Job: hold a contactless angle sensor over the end of a suspension pivot shaft and keep dirt out of the bearing behind it. Six a year, inside a dusty equipment box.

Heights are from the end face of the bearing block, which is 70 mm round at the top. The block has a 55 mm bearing bore, whose wall is free for the last 6 mm, and four M3 threads on a 62 mm circle at 45°. Out of the bore stand a 45 mm lock nut, up to 5 mm high, and a 30 mm shaft, up to 8 mm. On the shaft sits a 6 mm magnet that ends at 11 mm.

The sensor has a flat base, 18 mm across at its middle, with two 3.4 mm holes for M3 screws, 26 mm apart, and must sit 2 mm from the magnet, on the shaft's axis within 0.3 mm. The shaft turns ±30°. The magnet's field is weak already, so nothing near it may draw off more. No load but the sensor's 10 g.

Field and centring decide this part. Steel would take more of the magnet's field, so it is 6061, and turned, which keeps the spigot round and square to the flange.

A 54.9 mm spigot, 2 mm long, enters the bearing bore itself. Its play is about 0.1 mm on diameter, so the cup sits within 0.05 mm of the shaft's axis. The sensor's own screw play, up to 0.2 mm, comes on top.

The sensor's base must lie at 11 + 2 = 13 mm, and that is the cup's height. The crown is 4 mm thick: its underside at 9 mm clears the shaft by 1 mm, and it gives the two M3 threads eight turns. A 16 mm hole in it lets the magnet through with 5 mm of air all round, and the sensor's base shuts it against dirt with a lap of 1 mm. The 47 mm hollow clears the lock nut by 1 mm, inside a 2 mm wall. The 69 mm flange, 4 mm thick, takes the four screws and stays within the block's outline.

CAD program (build123d, mm):

```python
"""Sensor cup."""

import math
from build123d import *

SEAT_FIT = 0.1  # play of the spigot in the bearing bore, on diameter
TAPER_OD = 55
BLOCK_R = 35
LOCK_NUT_D = 45
CUP_H = 13
CUP_SCREW_PCD = 62
SENSOR_PITCH = 26
CLEAR = {3: 3.4, 4: 4.5, 5: 5.5, 6: 6.6}
DOWN = (Align.CENTER, Align.CENTER, Align.MAX)


def polar(r, degrees):
    return r * math.cos(math.radians(degrees)), r * math.sin(math.radians(degrees))


def ring_of(pcd, count, start=0):
    return [polar(pcd / 2, start + k * 360 / count) for k in range(count)]


def outline(corners):
    """A flat shape through corners (x, y). A third number rounds that corner; a negative one chamfers it."""
    with BuildSketch() as shape:
        Polygon(*[c[:2] for c in corners], align=None)
        for x, y, size in (c for c in corners if len(c) > 2):
            corner = shape.vertices().sort_by_distance((x, y, 0))[0]
            fillet(corner, size) if size > 0 else chamfer(corner, -size)
    face = shape.sketch.face()
    return face if face.normal_at().Z > 0 else -face


def turned(corners):
    """Adds the body of revolution about z with these (radius, z) corners to the piece."""
    revolve(Plane.XZ * outline(corners), Axis.Z)


def on_top(points, z):
    return Locations(*[(x, y, z) for x, y in points])


def drilled(d, depth):
    Cylinder(d / 2, depth, align=DOWN, mode=Mode.SUBTRACT)


inside, spigot, rim = LOCK_NUT_D / 2 + 1, (TAPER_OD - SEAT_FIT) / 2, BLOCK_R - 0.5
with BuildPart() as cup:  # its spigot centres it in the bearing's seat
    turned([(inside, 0), (spigot - 2, -2), (spigot, -2, -0.3), (spigot, 0), (rim, 0, -0.3), (rim, 4, -0.5), (inside + 2, 4), (inside + 2, CUP_H, -0.8), (8, CUP_H), (8, CUP_H - 4), (inside, CUP_H - 4)])
    with on_top(ring_of(CUP_SCREW_PCD, 4, 45), 4):
        drilled(CLEAR[3], 4)
    with on_top(ring_of(SENSOR_PITCH, 2), CUP_H):
        drilled(3, 4)

result = cup.part
```
